- Fifteen small servos stand in a robot's base, shafts up, and this piece holds them.
- Datum: the top of the base's floor; x along the base, y = 0 its centreline.
- Servo: case 32 x 15, reaching 20 below its ears. Ears span 43, with holes 38 apart for 2.2 mm screws. The shaft is 7 off the case's centre.
- Shafts stand at y = 48 (x = 54 to 215, every 23) and y = -48 (x = 77 to 215, every 23), each case lying toward the centreline.
- The ears' undersides must be at height 23.
- The floor has holes for 2.9 mm screws from below at x = 65.5, 134.5 and 203.5, y = ±40, and air vents along the centreline from x = 70 to 168.
- Room: x from 38 to 229, y within ±64.
- Load: about 50 g a station. The servos' working forces close within a saddle on top of each.
- 100 a year.

With the working forces kept in the saddles, the rack has to carry under 1 kg and hold fifteen positions. A single plate does that better than fifteen brackets. I print it in PA12 powder, 185 x 125 mm and 5 mm thick, with its six legs in one piece.

Each servo drops into a window of 32.6 x 15.6 mm and rests on its ears. At 23 mm pitch that leaves ribs of 7.4 mm. The cases end 3 mm above the floor. The legs are 7 mm thick and 18 long, placed between the servos, and take the floor's screws in 10 mm deep pilot holes.

Two large windows along the middle, 79 x 35 mm, let air from the floor's vents rise between the two rows.

The plate ends flush with the ears at y = ±62.5, because room stops at 64. So the outer ear holes have only 1.65 mm of nylon outside them. That is the weak spot: those screws must be tightened by feel.

The part in CadQuery (millimetres):

```python
"""Servo rack. z = 0 is the table that the base stands on; the top of the base's floor is at z = 15."""

import cadquery as cq

FOOT_H = 10
FLOOR_T = 5
FLOOR = FOOT_H + FLOOR_T
PILOT_22 = 1.7
PILOT_29 = 2.3
FINGERS = {
    "little": (-42.5, 91, -3, (0, 22)),
    "ring": (-21.5, 98, 0, (0, 22)),
    "middle": (-0.5, 101, 0, (0, 26)),
    "index": (20.5, 99, -1, (32, 64)),
}
MINI = (32, 15, 20, 8, 43, 2, 7, 12, 15, 2.5)
MINI_HOLES = [(MINI[6] + s * 19, 0) for s in (-1, 1)]  # 38 apart
RACK_X, RACK_W, RACK_Z, RACK_T = (42, 227), 125, FLOOR + 23, 5
STATION_X, STATION_PITCH, STATION_Y = 54, 23, 48
RACK_LEG_D, RACK_LEGS = 7, [(STATION_X + STATION_PITCH * k, y) for k in (0.5, 3.5, 6.5) for y in (-40, 40)]
AISLE_WINDOWS, AISLE_WINDOW = [(92, 0), (177, 0)], (79, 35, 6)


def servo_window(sizes, holes, pilot, depth, play=0.6):
    """What a plate loses for a servo that stands on it: the window for its case, and pilot holes for its ears."""
    length, width, off = sizes[0] + play, sizes[1] + play, sizes[6]
    return (
        cq.Workplane("XY")
        .pushPoints([(off, 0)])
        .rect(length, width)
        .pushPoints(holes)
        .circle(pilot / 2)
        .extrude(-depth)
    )


FIRST_CORDS, OUTER_CORDS = ("first flexor", "first extensor"), ("outer flexor", "outer extensor")
FINGER_CORDS = {"knuckle": FIRST_CORDS, "middle": OUTER_CORDS, "spread": ("right spread", "left spread")}
THUMB_CORDS = {"opposition": ("front turn", "back turn"), "root": FIRST_CORDS, "middle": OUTER_CORDS}
DIGIT_DRIVES = [(f"{digit} {joint}", cords) for digit in ["thumb", *reversed(FINGERS)] for joint, cords in (THUMB_CORDS if digit == "thumb" else FINGER_CORDS).items()]
STATIONS = [(STATION_X + STATION_PITCH * ((k + 1) // 2), -1 if k % 2 else 1) for k in range(len(DIGIT_DRIVES))]


def make_servo_rack():
    """Bears the servos' weight."""
    rack = (
        cq.Workplane("XY", origin=(RACK_X[0], 0, RACK_Z - RACK_T))
        .box(RACK_X[1] - RACK_X[0], RACK_W, RACK_T, centered=(False, True, False))
        .edges("|Z")
        .fillet(3)
    )

    length, width, radius = AISLE_WINDOW
    aisles = (
        cq.Workplane("XY", origin=(0, 0, RACK_Z))
        .pushPoints(AISLE_WINDOWS)
        .rect(length, width)
        .extrude(-RACK_T)
        .edges("|Z")
        .fillet(radius)
    )
    rack = rack.cut(aisles)

    feet = cq.Workplane("XY", origin=(0, 0, FLOOR)).pushPoints(RACK_LEGS)
    rack = rack.union(feet.circle(RACK_LEG_D / 2).extrude(RACK_Z - RACK_T - FLOOR))

    window = servo_window(MINI, MINI_HOLES, PILOT_22, RACK_T)
    for x, side in STATIONS:
        rack = rack.cut(window.rotate((0, 0, 0), (0, 0, 1), -90 * side).translate((x, side * STATION_Y, RACK_Z)))

    pilots = (
        cq.Workplane("XY", origin=(0, 0, FLOOR))
        .pushPoints(RACK_LEGS)
        .circle(PILOT_29 / 2)
        .extrude(10)
    )
    return rack.cut(pilots)


result = make_servo_rack()
```
